- Yellow side panel that shields one winch drive of a rope-hung robot from spray. It goes on sideways.
- Datum: machine's middle, frame's front face, top of base plate. Places are (out, toward wall, up) in mm.
- An arm socket with a 42 mm head sticks out through the panel at (–, 20, 84), as far as 283.
- Posts with M4 threads face the wall at (179, 59, 164) and (179, 59, 309). The welded frame may be 1 mm out.
- The base plate has a 6.5 mm hole at (184, −55) for an M4 screw from below.
- The winch's shaft end, 32 mm across, reaches (235, −88, 104).
- The upper side panel joins at height 351 and is bonded on.
- A black lens is glued on outside, across both panels, from height 49 to 411.
- A propeller cage starts 285 out.
- Its front edge meets a blade along (203, –, 115), (199, –, 199) and (185, –, 364). Smooth outside. Outdoors; 30 a year.

This is a large, curved skin with several local shapes, needed 30 times a year. Powder-printed PA12 suits it, filled and painted yellow, with a 3 mm wall.

The plain side would run about 237 mm out, or 234 inside, and the winch's shaft end reaches 235. The panel therefore swells to about 260 mm there and clears it by some 20 mm. A faceted cheek closes the lower front corner.

Round the arm socket the skin rises into a collar with a 44 mm opening, so the panel slides over the 42 mm head with 1 mm all round. A solid collar would be over 20 mm thick. So thick a lump holds its heat in the powder and can warp the skin; the collar is therefore hollowed from inside, to a wall of 3 to 5 mm. Its foot starts 24 mm above the base plate: lower down, the skin draws in, and the hollow would break through beside it.

Its back edge wraps behind the frame and lies on the two posts. The holes there are 6.5 mm for M4 screws with broad washers, which absorbs the frame's error. At the foot, a ledge with a 12 mm high boss stands on the base plate and takes a melted-in M4 insert. A short inside flange, 3 mm thick, widens the glued joint to the upper panel. With square ends, the flange's front end and the ledge's outer end would stand about 1 mm out of the skin; both are cut to its curve and end 1 mm below the outside, which stays smooth.

The model, in CadQuery:

```python
"""Left lower cover, drawn as the right one and mirrored.

x = 0 is the machine's middle, and this cover lies at -x; y = 0 is the frame's front face; the top of the base plate is at z = 771.
"""

import math
import cadquery as cq

SIDES = (1, -1)  # right, left
HUB_Z = 1000
FRAME_Y = 20  # middle of the tubes, and of the propeller arms
BASE_Z = 765
BASE_T = 6
DECK_Z = BASE_Z + BASE_T
SIDE_STANDOFFS = [(s * 179, z) for s in SIDES for z in (935, 1080, 1185, 1275)]
ARM_RISE = 145
ARM_Z = (HUB_Z + ARM_RISE, HUB_Z - ARM_RISE)
SOCKET_HEAD = (42, 24)
WALL = 3  # printed covers
BACK_Y = 62  # the shell's flat back
SKIN = [  # z, y of the front's middle, x and y of the ridge beside the blade, x of the side, lean of the surface
    (766, -232, 182, -130, 207, -22), (800, -245, 198, -154, 224, -20), (842, -254, 207, -186, 235, -12), (898, -260, 210, -214, 239, -4),
    (970, -262, 205, -224, 241, 0), (1055, -257, 198, -217, 240, 4), (1135, -243, 191, -202, 237, 9), (1210, -219, 186, -179, 230, 17),
    (1275, -184, 184, -147, 218, 24), (1328, -144, 181, -109, 203, 32), (1365, -108, 175, -75, 189, 42), (1390, -68, 158, -43, 168, 58),
    (1402, -28, 128, -12, 138, 80),
]
BAND = (14, 15)  # the narrow band outside the ridge, in x and y
BACK_CORNER = 24
POD = [  # the swelling that carries a side lens: z, x of its crest, front and rear of the crest, front and rear of its foot
    (780, 249, -112, -62, -140, -48), (895, 262, -143, -65, -192, -42), (1010, 260, -153, -76, -200, -50), (1125, 250, -147, -93, -184, -68), (1240, 233, -128, -112, -152, -92),
]
POD_FOOT_X, POD_ENDS = 200, [((252, 816), (222, 790)), ((242, 1188), (208, 1232))]  # its two bevelled ends, in x and z
CHEEK_TOP = [(99, -253, 870), (229, -215, 889)]  # the flat lower cheek: its upper corners, inner and outer
CHEEK_FOOT = [(143, -191, 745), (252, -158, 772)]  # its lower corners
CHEEK_ROOTS = [(254, -140, 850), (143, -138, 759), (243, -96, 806), (214, -160, 762)]  # where its side, underside and lower bevel run to
CHEEK_ROUND = 5
BLADE_SEAM = [(178, 1243), (185, 1135), (199, 970), (203, 886)]  # the blade's outer edge, in x and z
SEAM = 0.5  # between neighbouring panels
COVER_HOLE = 6.5
CROWN_X = 168
SIDE_SEAM_Z = 1122  # each side cover is printed in two
NOTCH = [(-140, 735), (-146, 770), (-82, 806), (-76, 735)]  # between cheek and skirt, in y and z
COLLARS = [(44, 44, 26), (44, 60, 40)]  # round the upper and lower arm socket: reach of the foot above, below and in front; further down the skin would not carry it
COLLAR_X = (218, 256)
SEAM_FLANGE = (9, 3)  # width and thickness of the flanges that are bonded at the seam between lower and upper panel
LEDGE_AT, LEDGE = (184, -55), (16, 12)  # a side cover's foot on the base plate: screw, width and height


def sin(degrees):
    return math.sin(math.radians(degrees))


def cos(degrees):
    return math.cos(math.radians(degrees))


def beyond(point, way, offset=0):
    """All that lies that way from a plane through the point."""
    return cq.Workplane(cq.Plane(point, None, way)).workplane(offset=offset).rect(2000, 2000).extrude(2000)


def skin(inset):
    """The shell's smooth body, inset below its outside."""
    outlines = []
    for k, (z, front, ridge_x, ridge_y, side, lean) in enumerate(SKIN):
        way = inset * cos(lean)
        z -= inset * sin(lean) if k else min(inset, 1)
        side, back, corner = side - max(way, 0.6 * inset), BACK_Y - inset, BACK_CORNER - inset / 2
        band = min(1, (SKIN[k][4] - ridge_x) / 24)
        ridge = (ridge_x - 0.5 * inset, ridge_y + way * 0.9)
        foot = (ridge[0] + (BAND[0] - 0.2 * inset) * band, ridge[1] + BAND[1] * band)
        widest = (side, max(-40, (foot[1] + back - corner) / 2))
        flank = [foot, (side - 0.15 * (side - foot[0]), foot[1] + 0.3 * (back - corner - foot[1])), widest, (side - 2 * band, back - corner)]
        turn = [(side - 2 * band, back - corner), (side - 2 * band - 0.5, back), (side - corner, back)]
        outlines.append(
            cq.Workplane("XY", origin=(0, 0, z))
            .moveTo(-ridge[0], ridge[1])
            .threePointArc((0, front + way), ridge)
            .lineTo(*foot)
            .bezier(flank)
            .bezier(turn)
            .lineTo(corner - side, back)
            .bezier([(-x, y) for x, y in reversed(turn)])
            .bezier([(-x, y) for x, y in reversed(flank)])
            .close()
            .val()
        )
    return cq.Workplane(obj=cq.Solid.makeLoft(outlines))


def pod(inset):
    outlines = []
    for z, crest, front, rear, foot_front, foot_rear in POD:
        points = [
            (POD_FOOT_X - 30, foot_front + 2 * inset), (POD_FOOT_X - 1 - inset, foot_front + inset), (crest - inset, front + inset / 2),
            (crest - inset, rear - inset / 2), (POD_FOOT_X - inset, foot_rear - inset), (POD_FOOT_X - 30, foot_rear - inset),
        ]
        outlines.append(cq.Wire.makePolygon([cq.Vector(x, y, z) for x, y in points], close=True))
    body = cq.Workplane(obj=cq.Solid.makeLoft(outlines))
    for s, ((x0, z0), (x1, z1)) in zip(SIDES, POD_ENDS):
        body = body.intersect(beyond((x0, 0, z0), (s * (z1 - z0), 0, s * (x0 - x1)), inset))
    return body


def cheek(inset):
    (top_in, top_out), (foot_in, foot_out), (side, tab, crease, notch) = [[cq.Vector(p) for p in points] for points in (CHEEK_TOP, CHEEK_FOOT, CHEEK_ROOTS)]
    middle, back = (top_in + crease) * 0.5, cq.Vector(0, 1, 0)
    facets = [(top_in, top_out, foot_in), (top_out, foot_out, side), (foot_in, foot_out, tab), (foot_out, crease, notch), (foot_out, side, crease), (top_in, foot_in, top_in + back), (top_in, top_out, top_in + back)]
    body = cq.Workplane("XY").box(300, 300, 300).translate((middle.x, crease.y - 8 - inset - 150, middle.z))
    for a, b, c in facets:
        inward = (b - a).cross(c - a).normalized()
        inward = inward * math.copysign(1, inward.dot(middle - a))
        body = body.intersect(beyond(a, inward, inset))
    if not inset:
        body = body.faces("<Y").edges("not(<X or >Z)").fillet(CHEEK_ROUND)
    return body


def collar(z, above, below, front, inset=0):
    """Inset, it is the hollow behind the collar's wall."""
    outlines = []
    for x, *reach in ((COLLAR_X[0], above, below, front + 14, 53), (COLLAR_X[1], 27, 27 + (below - above) / 3, 8, 47)):
        up, down, ahead, behind = [way - inset for way in reach]
        points = [(-ahead, z - down), (behind, z - down), (behind, z + up), (12 - ahead, z + up), (-ahead, z + up - 14)]
        outlines.append(cq.Wire.makePolygon([cq.Vector(x - inset, *p) for p in points], close=True))
    return cq.Workplane(obj=cq.Solid.makeLoft(outlines))


def side_region():
    """What the right side cover takes of the skin."""
    seam = [(x + SEAM, z) for x, z in BLADE_SEAM]
    return (
        cq.Workplane("XZ")
        .spline(seam)
        .lineTo(seam[-1][0], 850)
        .lineTo(CROWN_X, 850)
        .lineTo(CROWN_X, 700)
        .lineTo(300, 700)
        .lineTo(300, 1450)
        .lineTo(CROWN_X, 1450)
        .lineTo(CROWN_X, seam[0][1] + SEAM)
        .lineTo(seam[0][0], seam[0][1] + SEAM)
        .close()
        .extrude(300)
        .union(cq.Workplane("XY").box(300 - CROWN_X, 100, 750, centered=False).translate((CROWN_X, 0, 700)))
    )


def side_cover():
    """The whole right side cover, before it is parted for the printer."""
    inside = skin(WALL)
    swellings = pod(0).cut(inside).add(cheek(0))
    hollows = pod(WALL).add(inside).add(cheek(WALL))
    for z, reach in zip(ARM_Z, COLLARS):
        swellings = swellings.add(collar(z, *reach))
        hollows = hollows.add(collar(z, *reach, WALL))

    notch = cq.Workplane("YZ", origin=(100, 0, 0)).polyline(NOTCH).close().extrude(200)
    cover = skin(0).intersect(side_region()).cut(notch).union(swellings).cut(hollows)

    sockets = cq.Workplane("YZ", origin=(COLLAR_X[1], 0, 0)).pushPoints([(FRAME_Y, z) for z in ARM_Z]).circle(SOCKET_HEAD[0] / 2 + 1).extrude(-60)
    screws = cq.Workplane("XZ", origin=(0, BACK_Y + 1, 0)).pushPoints([(x, z) for x, z in SIDE_STANDOFFS if x > 0]).circle(COVER_HOLE / 2).extrude(10)
    cover = cover.cut(sockets).cut(screws)

    within = skin(WALL / 3)  # flange and ledge follow its curve, and end within the wall
    flange = (
        cq.Workplane("XY")
        .box(SEAM_FLANGE[0] + WALL, 44, 2 * SEAM_FLANGE[1], centered=(False, False, True))
        .translate((SKIN[6][4] - WALL - SEAM_FLANGE[0], -56, SIDE_SEAM_Z))
    )
    ledge = (
        cq.Workplane("XY")
        .box(SKIN[0][4] + WALL - LEDGE_AT[0] + LEDGE[0] / 2, LEDGE[0], LEDGE[1] - 6, centered=(False, True, False))
        .translate((LEDGE_AT[0] - LEDGE[0] / 2, LEDGE_AT[1], DECK_Z))
    )
    cover = cover.union(within.intersect(flange)).union(within.intersect(ledge))

    boss = cq.Workplane("XY", origin=(*LEDGE_AT, DECK_Z)).circle(LEDGE[0] / 2 - 1).extrude(LEDGE[1])
    bore = cq.Workplane("XY", origin=(*LEDGE_AT, DECK_Z)).circle(5 / 2).extrude(LEDGE[1] - 2)  # for an M4 heat-set insert
    return cover.union(boss).cut(bore)


def make_right_lower_cover():
    return side_cover().intersect(beyond((0, 0, SIDE_SEAM_Z), (0, 0, -1)))


piece = make_right_lower_cover()

result = piece.mirror("YZ")
```
